- Runs up and down a tripod's centre column and links three braces, so that all the legs open together.
- Column: lacquered drawn tube, 14 mm outside. Travel is 35 mm.
- Datum: the flat 20 mm flange at the column's foot, on which the slider lands when the legs are open.
- Three brace forks, 120 degrees apart, point straight out from it 21.5 mm above the datum. Each has a flat base 8 mm across, seated 9 mm from the axis, with a peg 3.9 mm across and 1.5 mm long. The brace pivots 16 mm from the axis.
- Each brace pulls with up to 49 N, 36 degrees below level when open and almost straight down when folded. A user may pull out one leg only, and the slider must not jam.
- Folded braces hang 12 mm from the axis.
- Dry rooms; 500 a year.

Jamming is the real problem, because one brace pulls 16 mm off the axis. I make the bore 28 mm long, two column diameters. With one brace pulling at 36 degrees, the ends of the bore press on the column with about 1.1 times the pull, while 0.58 of it drives the slider down. It therefore slides until friction nears 0.5, well above lacquered brass on brass.

The bore is 14.15 mm, which leaves 0.15 mm for drawn tube and lacquer. The sleeve is 17 mm outside, a wall of 1.4 mm, and clears the folded braces.

I turn it from C360 hexagon bar, 18 mm across flats, and leave a band of the hexagon 8 mm high. Three of its flats seat the forks without any milling. Each has a 4 mm hole for the fork's peg, with 0.1 mm for solder. The 1.5 mm pegs stay short of the bore, since the wall there is 1.9 mm.

The model, in CadQuery:

```python
"""Slider."""

import cadquery as cq

SLIDER_D, SLIDER_H, SLIDER_FLAT, SLIDER_RING_AT = 19.5, 8, 9, 21.5
SLIDER_SLEEVE, SLIDER_L, SLIDER_BORE = 17, 28, 14.15  # two diameters long, so that one brace alone can't cock it
FORK_PEG = 4


def rod(d, z0, z1):
    return cq.Workplane("XY", origin=(0, 0, z0)).circle(d / 2).extrude(z1 - z0)


def cross_hole(d, z, y0=-50, y1=50, turn=0):
    """A hole along y, turned about z."""
    return (
        cq.Workplane("XZ", origin=(0, y1, z))
        .circle(d / 2)
        .extrude(y1 - y0)
        .rotate((0, 0, 0), (0, 0, 1), turn)
    )


ring_z0, ring_z1 = SLIDER_RING_AT - SLIDER_H / 2, SLIDER_RING_AT + SLIDER_H / 2

slider = (
    cq.Workplane("XY", origin=(0, 0, ring_z0))
    .polygon(6, 2 * SLIDER_FLAT, circumscribed=True)
    .extrude(SLIDER_H)
    .rotate((0, 0, 0), (0, 0, 1), 30)
    .intersect(rod(SLIDER_D, ring_z0, ring_z1))
    .union(rod(SLIDER_SLEEVE, 0, SLIDER_L))
    .cut(rod(SLIDER_BORE, 0, SLIDER_L))
)
for k in range(3):
    slider = slider.cut(cross_hole(FORK_PEG, SLIDER_RING_AT, y0=0, turn=120 * k))

result = slider
```
